Job: the upright wall of a fog chamber, 200 a year. Heights count from the seat in the chamber's floor, bearings from the front toward the right.

The floor is PVC. Its seat is 200.6 mm across, and the joint must be permanent. The lid's seat faces down at 169.1 mm and bears on a 2 mm silicone gasket that should be squeezed to 1.6 mm.

These pass through the wall:
- an 8 mm feed tube at -65°, height 86 mm;
- the air duct's 31.4 mm spigot at 90°, height 134 mm;
- a level switch in a grommet for an 18 mm hole and a 5 mm wall, at 25°, height 50 mm;
- a cable in a grommet for an 11 mm hole, at 0°, height 126 mm.

The liquid, dilute peroxide or hypochlorous acid, stands 62 mm deep. Fog fills the rest.

A round seat and a few side holes suit a length of stock pipe. PVC pipe of 200 mm with a 4.9 mm wall cements into the seat, stands the liquid and suits the switch's grommet, which is made for 5 mm. Rolling and seaming sheet would add a joint under the liquid.

The height follows from the gasket: 169.1 - 1.6 = 167.5 mm, sawn square so that the squeeze is even.

The holes are drilled in a jig, since their bearings must meet hoses and duct. The feed tube gets 8.3 mm and the duct's spigot 32 mm, both with room for adhesive. The grommets get 18 and 11 mm. Only the switch's hole lies below the surface, and there the grommet is the seal; the other three stay above the liquid.

The part in build123d (millimetres):

```python
"""Chamber wall. Its foot is at z = 0, on the seat; the heights among the constants count from the ground, where the seat lies at CELL_Z."""

import math
from functools import cache
from build123d import *

GLUE_PLAY = 0.3
SHELF_T = 1.9
UPPER_SHELF_Z = 520
TUBE_D = 8
GROMMET_RIM = 3
SWITCH_D = 12
CHAMBER_D = 200
CHAMBER_WALL = 4.9
PLATE_T = 15
PLATE_SEAT = 3
FLOOR_Z = UPPER_SHELF_Z + SHELF_T
LID_Z = 700
GASKET_FITTED = 1.6
CELL_Z = FLOOR_Z + PLATE_T - PLATE_SEAT
CHAMBER_H = LID_Z + PLATE_SEAT - GASKET_FITTED - CELL_Z
PUMP = (-138, -30, 560)
PUMP_PORTS = 20
FEED_Z = 620
FEED_Y = 60
AIR_Z = 668
AIR_HOLE = 32
CELL_SWITCH, CELL_LEAD, ATOMISER_LEAD_D = (25, 584), (0, 660), 5  # bearing and height of switch and cable, and the cable's diameter


def sin(degrees):
    return math.sin(math.radians(degrees))


def cos(degrees):
    return math.cos(math.radians(degrees))


def on_cone(radius, draft, bearing, z, out=0):
    """A place on a cone, with z outward and y up the slope. Bearings run from the front toward +x."""
    normal = Vector(sin(bearing) * cos(draft), cos(bearing) * cos(draft), sin(draft))
    origin = Vector(radius * sin(bearing), radius * cos(bearing), z) + normal * out
    return Location(Plane(origin, (-cos(bearing), sin(bearing), 0), normal))


def on_chamber(bearing, z, out=0):
    return on_cone(CHAMBER_D / 2, 0, bearing, z, out)


def turned(*profile):
    """A solid of revolution about z, from corners (radius, z)."""
    with BuildPart() as part:
        with BuildSketch(Plane.XZ):
            Polygon(*profile, align=None)
        revolve(axis=Axis.Z)
    return part.part


def tube(d, bore, length, z=0):
    return turned((bore / 2, z), (d / 2, z), (d / 2, z + length), (bore / 2, z + length))


def bore(d, depth, above=1):
    return turned((0, above), (d / 2, above), (d / 2, -depth), (0, -depth))


def grommet_hole(d):
    return d + 2 * GROMMET_RIM


FEED_X = PUMP[0] + PUMP_PORTS / 2
FEED_PLACE = on_chamber(math.degrees(math.atan2(FEED_X, FEED_Y)), FEED_Z)
CHAMBER_HOLES = [(TUBE_D + GLUE_PLAY, [FEED_PLACE]), (AIR_HOLE, [on_chamber(90, AIR_Z)]), (grommet_hole(SWITCH_D), [on_chamber(*CELL_SWITCH)]),
                 (grommet_hole(ATOMISER_LEAD_D), [on_chamber(*CELL_LEAD)])]


@cache
def make_chamber_wall():
    with BuildPart() as wall:
        add(tube(CHAMBER_D, CHAMBER_D - 2 * CHAMBER_WALL, CHAMBER_H))
        add([Pos(0, 0, -CELL_Z) * place * bore(d, 2 * CHAMBER_WALL) for d, places in CHAMBER_HOLES for place in places], mode=Mode.SUBTRACT)
    return wall.part


result = make_chamber_wall()
```
